A transfer cart on rails has a safety limit switch for each end of its track. This part, fixed to the rail, trips it. Positions are from the side face of the running bar, which stands on the rail beam's flange.

- The flange reaches 35 mm out from that face. Stitch welds run along the bar's foot.
- The bar may sit off the beam's middle; the switch follows the bar.
- The switch's lever is 45 mm long, with its pivot 95 mm from the face, and at rest points square at the bar. Its roller is 18 mm in diameter and runs 3 to 19 mm above the flange.
- The contacts are forced open at 35 degrees; the swing ends at 80. Errors of 5 mm either way must be safe.
- The roller arrives at 0.66 m/s. It must stay pushed in from 400 mm before the buffers meet until 100 mm after.
- 80 a year.

The lever has to land between 35 and 80 degrees with 5 mm of error to either side. A part 60 mm wide puts its face 35 mm from the pivot and pushes the roller in by 19 mm, which turns the lever by 55 degrees. Errors of 5 mm give 46 to 62.

Two feet, 40 mm long, bear on the bar's side, so the width alone sets the face and the beam's errors drop out. Between them the edge steps back by 15 mm to pass the stitch welds.

At 600 mm long, the part keeps about 500 mm of straight face between its ramps: 400 for the overrun and 100 while the buffers give. Each ramp rises 25 mm over 45, about 29 degrees, and runs into the face with a 20 mm radius, so the roller isn't struck.

It is laser cut from 15 mm S235 plate, which gives the roller 12 mm of contact height. The profile is flat, so it needs no other operation before it is welded to the flange.

CAD program (OpenSCAD, mm):

```openscad
// Limit cam. The roller runs on the face at x = 0; the running bar's side face is at x = 60, and the flange's top at z = 0.

$fn = 96;

// a final limit's cam lies on the top flange, and its two feet bear on the running bar
wide = 60;
long = 600;
thick = 15;
rise = 25;
run = 45;
relief = 15;  // between the feet the bar's stitch welds pass
toe = 40;

// Corners (x, y, radius)
half = [
    [wide - relief, long / 2 - toe, 8],
    [wide, long / 2 - toe, 0],
    [wide, long / 2, 0],
    [rise, long / 2, 0],
    [0, long / 2 - run, 20]
];

function xy(p) = [p[0], p[1]];
function unit(v) = v / norm(v);

// The arc of radius r that rounds corner p between its neighbours a and b
function fillet(a, p, b, r) =
    let (
        u = unit(a - p),
        v = unit(b - p),
        h = acos(u * v) / 2,
        centre = p + unit(u + v) * r / sin(h),
        from = p + u * r / tan(h) - centre,
        start = atan2(from[1], from[0]),
        sweep = (cross(u, v) < 0 ? 1 : -1) * (180 - 2 * h),
        steps = ceil($fn * abs(sweep) / 360)
    )
    [for (i = [0 : steps]) centre + r * [cos(start + sweep * i / steps), sin(start + sweep * i / steps)]];

// A face through corners (x, y, radius)
module outline(points) {
    n = len(points);
    polygon([
        for (i = [0 : n - 1])
            let (p = points[i], a = points[(i + n - 1) % n], b = points[(i + 1) % n])
            each p[2] > 0 ? fillet(xy(a), xy(p), xy(b), p[2]) : [xy(p)]
    ]);
}

module cam() {
    other_half = [for (i = [len(half) - 1 : -1 : 0]) [half[i][0], -half[i][1], half[i][2]]];
    linear_extrude(height = thick)
        outline(concat(half, other_half));
}

cam();
```
